- Job: the front of a work lamp on a model loader's cab roof.
- Seat: a flat lamp housing, 11.5 mm wide and 8 mm high, with 1.5 mm corners.
- Light: a 3 mm diode in the middle of that face. Its domed tip stands 0.15 mm proud.
- The lamp should read as a rectangular lens that glows, with a narrow housing rim showing all round.
- Nothing limits it in front.
- Loads: none but handling and the odd knock.
- Environment: indoors, dust, wiping with a damp cloth.
- Number: 600 a year.

A clear part this small, with a recess behind and a rounded front, would need a mould if it were to be cast or injected. At 600 a year it is printed in clear resin instead.

The lens is 8.8 x 4.8 mm with 1 mm corners. It leaves 1.35 mm of housing at the sides and 1.6 mm above and below, which shows as the rim. At 2.5 mm thick it stands out like a real lamp glass and gives the light some depth to spread in. The front edge is rounded by 0.8 mm, so a cloth does not catch on it.

The diode's tip would hold a flat back off its seat. A blind hole, 2 mm across and 1 mm deep, takes the tip, so the lens lies flat while the glue sets.

The part in build123d (millimetres):

```python
"""Work lens."""

from build123d import *

UP = (0, 0, 1)
LENS_T = 2.5
WORK_LAMP = (9, 5.5)


def rod(at, way, d, length, mode=Mode.ADD):
    add(Solid.make_cylinder(d / 2, length, Plane(at, z_dir=way)), mode=mode)


size = (WORK_LAMP[0] + 2, WORK_LAMP[1] + 1.5)

with BuildPart() as lens:
    with BuildSketch():
        RectangleRounded(size[0] - 2.2, size[1] - 2.2, 1)
    extrude(amount=LENS_T)
    fillet(lens.edges().group_by(Axis.Z)[-1], 0.8)
    rod((0, 0, 0), UP, 2, 1, Mode.SUBTRACT)  # for the diode's tip

result = lens.part
```
